Between a robot joint's turning output and the next link sits this part, at the forearm and at the tool. Datum is the output face, z outward. The output has a boss 20 across and 2 high, six M3 threads on a 44 circle from 0°, and a 3 mm dowel on that circle at 30°, which runs on into the next link. On the boss stands a cable tube's collar, 13 across, up to z = 5; at the forearm a 4 mm cable runs from it into the next link. The next link lies at z = 10, may have a 20 mm boss 3 high, and is screwed through at 60°, 120°, 240° and 300°; the part must stay on when that link is removed. The joint's fixed case, 70 across, carries a felt strip 1.2 thick from z = -25 to -31; a fixed shell, 77 across, ends at -27.5. Peak torque is 36 N m, in dust. Four a year.

It is a flange and a dust skirt in one, turned from aluminium 6061 and then drilled and reamed.

**Flange:** 10 thick, with a 20 bore that centres on the output's boss at one end and takes the link's boss at the other. The screws at 0° and 180° are the ring's own; their 6 mm counterbores, 4 deep, sink the heads below the face. The other four holes let the link's screws through to the output. Six M3 screws at 2.2 kN and 0.15 friction hold 6 × 2,200 × 0.15 × 0.022 = 44 N m at the output, above the peak. At the link's face only four act and hold 29; there the dowel, in its reamed hole, takes the other 7 N m, or 320 N.

**Skirt:** 77 outside to match the shell, 72 inside, so the felt is squeezed from 1.2 to 1. It runs back to z = -27, over the first 2 mm of felt, and stops 0.5 from the shell.

The part in CadQuery (millimetres):

```python
"""Joint ring."""

import math
import cadquery as cq

CLEAR = 3.4  # M3
LEAD = 0.5  # lead-in chamfer
OD, CIRCLE = 70, 44
OUTPUT_SCREWS = 6
DOWEL = 3
DOWEL_ANGLE = 30
DOWEL_HOLE = DOWEL + 0.02
JOINT_PILOT = 20
WRIST_D, RING_FLOOR, RING_SKIRT = 77, 10, 27
COUNTERBORE = 6  # for M3 cap screws


def polar(r, angle):
    return (r * math.cos(math.radians(angle)), r * math.sin(math.radians(angle)))


def circle_of(d, count, start=0):
    return [polar(d / 2, start + 360 * k / count) for k in range(count)]


output_holes = circle_of(CIRCLE, OUTPUT_SCREWS)
RING_HOLES = output_holes[::3]  # two screws hold the ring, and four pass through it
through_holes = [p for k, p in enumerate(output_holes) if k % 3]

r, room = WRIST_D / 2, OD / 2 + 1

ring = (
    cq.Workplane("XZ")
    .polyline([
        (JOINT_PILOT / 2, 0),
        (room, 0),
        (room, -RING_SKIRT),
        (r, -RING_SKIRT),
        (r, RING_FLOOR),
        (JOINT_PILOT / 2, RING_FLOOR),
    ])
    .close()
    .revolve(360, (0, 0, 0), (0, 1, 0))
)
ring = ring.edges(cq.selectors.RadiusNthSelector(0)).chamfer(LEAD)
ring = ring.faces("<Z").edges().chamfer(LEAD)
ring = ring.faces(">Z").edges(cq.selectors.RadiusNthSelector(-1)).chamfer(LEAD)

result = (
    ring.faces(">Z").workplane(origin=(0, 0, RING_FLOOR))
    .pushPoints(RING_HOLES).cboreHole(CLEAR, COUNTERBORE, 4)
    .pushPoints(through_holes).hole(CLEAR)
    .pushPoints([polar(CIRCLE / 2, DOWEL_ANGLE)]).hole(DOWEL_HOLE)
)
```
